- Four of these hang a spray pipe inside the hood of a rotating brush; 1,200 a year.
- Datum: the inside of the hood's upright front wall, y inward, z up from the ground.
- Pipe: 10 mm outside diameter, parallel to the wall at y 16.5, z 104. It must not turn, since its nozzles are aimed. It is put together from one end, out of lengths of tube with nozzle fittings between them. Each holder is slid onto its length before the next fitting, which would not pass through it; pipe and holders then go into the hood from below as one.
- Brush: 130 mm across, its axis at y 95.5, z 65. Stay at least 8 mm away from the bristles.
- The hood's wall has one 4.5 mm hole for each holder, at z 59. A screw comes through it from outside and also clamps a rubber skirt.
- The sloping roof lies above z 115 throughout.
- The pipe weighs 0.6 kg with its water; at 3 g each holder carries about 5 N.
- Constant spray.

With only 5 N to carry, room and threads set the shape. The holder is a flat profile cut from 12 mm plate of 6061-T6, thick enough for M4 threads in its edges.

Between rounded corners its straight back lies on the wall from z 53 to 110, which keeps it from tipping outward. Against tipping inward there is only the single M4 screw at z 59, 6 mm above the lower end of the flat: 5 N at the pipe, 51 mm above that end, pull on it with 5 x 51 / 6 = 43 N. Tightened to 0.5 N m, it clamps with about 600 N, so the holder stays put. The pipe goes through a 10.2 mm hole, and a set screw from the top edge grips it. This is tightened on the bench, with all four backs screwed to a flat bar that has close-fitting holes at the hood's spacing, and with the nozzles aimed parallel to the backs: the hood's holes give each screw only 0.25 mm either way, and in the hood the roof lies 11 mm above the screw, too close for a key. Once clamped, the pipe ties all four holders together and keeps them from turning on their screws.

The head is 27.5 mm deep to enclose the pipe, but the leg below is only 14 mm. At full depth the leg would pass the bristles by 3 mm; stepped back, the nearest corner keeps 10 mm.

The lower thread runs through the whole leg, so the screw's length is not critical. Holes and threads are made in a jig; tumbling and anodising finish the piece.

The part in CadQuery (millimetres):

```python
"""Pipe holder. Carries the front pipe inside the hood. Here y runs outward, and the inside of the hood's front wall lies at y 596.5; z is up from the ground."""

import cadquery as cq

SKIN, PLATE = 1.5, 12  # sheet of the hood, plate of the holder
HOOD_FRONT = 598
SKIRT_Z = 59
PIPE_D = 10
FRONT_PIPE = (580, 104)
HOLDER_TOP = 114

wall, back = HOOD_FRONT - SKIN, FRONT_PIPE[0] - 11
profile = [(wall, SKIRT_Z - 8), (wall, HOLDER_TOP), (back, HOLDER_TOP), (back, 96), (wall - 14, 82), (wall - 14, SKIRT_Z - 8)]

holder = (
    cq.Workplane("YZ")
    .polyline(profile)
    .close()
    .extrude(PLATE)
    .edges("|X and <Z")
    .fillet(2)
    .edges("|X and (>Z or <Y)")
    .fillet(4)
    .edges(cq.selectors.NearestToPointSelector((PLATE / 2, wall - 14, 82)))
    .fillet(6)
)

# Drilled and tapped holes; threads are drawn at their major diameter.
holder = (
    holder.copyWorkplane(cq.Workplane("YZ", origin=(PLATE, 0, 0)))
    .pushPoints([FRONT_PIPE])
    .hole(PIPE_D + 0.2, PLATE)
    .copyWorkplane(cq.Workplane("ZX", origin=(0, wall, 0)))
    .pushPoints([(SKIRT_Z, PLATE / 2)])
    .hole(4, 14)
    .copyWorkplane(cq.Workplane("XY", origin=(0, 0, HOLDER_TOP)))
    .pushPoints([(PLATE / 2, FRONT_PIPE[0])])
    .hole(4, HOLDER_TOP - FRONT_PIPE[1] - 3)
)

result = holder
```
